- Needed: 400 a year, for the last axis of an industrial robot. The piece carries a motor's torque down the middle of a rotating tube to a mitre gear.
- Distances run rearward from the gear's apex.
- Mitre gear: bore 12 mm with a 4 mm keyway, 16 to 30 mm.
- Seal ring: 15 x 18 mm, 30 to 46 mm.
- Front bearing: 15 x 24 x 5, 46 to 51 mm. It must locate the piece both ways and needs an abutment of 17 mm.
- Rear bearing: the same size, 565 to 570 mm, free to float in the tube.
- Coupling hub: bore 15 mm with a 5 mm keyway, 570 to 584.5 mm.
- Tube bore between the bearings: 22 mm.
- Torque 3 N m steady, 8.3 N m peak; about 3,500 rpm, motor limit 6,000.

At 8.3 N m strength is easy: the 12 mm end sees about 24 MPa in torsion before its key seat is counted. Whirling and the bearing shoulders decide the long middle.

I make it 18 mm. Between bearings 519 mm apart its first critical speed is about 8,100 rpm, clear of the motor's 6,000; a 15 mm bar would come down to about 6,800. The step to 15 mm also gives both bearings their 17 mm abutment inside the chamfer, and 2 mm remain to the tube. Twist at peak is 0.3°.

The material is 42CrMo4 bar of 18 mm, so the middle stays as drawn. It passes through the lathe's collet, only the ends are turned, and the two bearing seats are ground.

An M4 thread in front and an M6 behind take end screws. The shaft stops 0.5 mm short of gear and hub, so each washer clamps the stack and not the shaft's end.

CAD program (CadQuery, mm):

```python
"""Inner shaft. Its z points forward and the mitre gear's apex lies at z = -319; the brief's distances run from there toward -z."""

import cadquery as cq

FOREARM_LENGTH = 1000
SHAFT_LEAD = 0.5  # lead-in chamfers
SNUG, TIGHT = 0.01, 0.02  # on the diameter of a pressed bearing ring: small and inner rings, and the others; a key seat is TIGHT too
FLOAT = 1
PITCH = {4: 0.7, 6: 1}
KEY = {12: (4, 4, 2.5), 15: (5, 5, 3)}  # DIN 6885: width, height, sunk
BEARING = {"6802": (15, 24, 5)}
MITRE_FACE, MITRE_BACK = 16, 30
BELT_SPAN = 319
CASE_REAR = 52
APEX = -BELT_SPAN

J5_GEAR_REAR = 111
SHAFT_REAR = J5_GEAR_REAR - FOREARM_LENGTH
SLEEVE_LENGTH = 16
SLEEVE_AT = APEX - MITRE_BACK - SLEEVE_LENGTH
REAR_BEARING, FRONT_BEARING = SHAFT_REAR + BEARING["6802"][2], SLEEVE_AT - BEARING["6802"][2]  # their sides that face each other
COUPLING_SEAT = 44.5
INNER_REAR, INNER_FRONT = CASE_REAR + COUPLING_SEAT + 0.5 - FOREARM_LENGTH, APEX - MITRE_FACE - 0.5
INNER_BAR = 18  # inside their chamfers its shoulders have the abutment of a 6802, 17 across
GEAR_SHOULDER = APEX - MITRE_BACK - FLOAT


def step(d, z0, z1):
    return cq.Workplane("XY", origin=(0, 0, z0)).circle(d / 2).extrude(z1 - z0)


def key_slot(d, key, span):
    """A round-ended key seat along z on the +x side of a shaft, a P9 fit."""
    w, h, sunk = key
    return (
        cq.Workplane("YZ", origin=(d / 2 - sunk, 0, sum(span) / 2))
        .slot2D(span[1] - span[0], w - TIGHT, 90)
        .extrude(h)
    )


def tap(shaft, end, d, depth):
    """A tapped hole in an end face; its core is drilled three pitches deeper than the thread."""
    return shaft.faces(end).workplane().cboreHole(d - PITCH[d], d, depth, depth + 3 * PITCH[d])


rear = step(15 + SNUG, INNER_REAR, REAR_BEARING).faces("<Z").edges().chamfer(SHAFT_LEAD)
bar = step(INNER_BAR, REAR_BEARING, FRONT_BEARING).edges("%CIRCLE").chamfer(SHAFT_LEAD)
front = step(15 + SNUG, FRONT_BEARING, GEAR_SHOULDER).faces(">Z").edges().chamfer(SHAFT_LEAD)
gear_seat = step(12, GEAR_SHOULDER, INNER_FRONT).faces(">Z").edges().chamfer(SHAFT_LEAD)

shaft = (
    rear.union(bar)
    .union(front)
    .union(gear_seat)
    .cut(key_slot(15, KEY[15], (INNER_REAR + 1.5, INNER_REAR + 13.5)))
    .cut(key_slot(12, KEY[12], (INNER_FRONT - 12, INNER_FRONT - 2)))
)
shaft = tap(shaft, "<Z", 6, 16)
shaft = tap(shaft, ">Z", 4, 11)

result = shaft
```
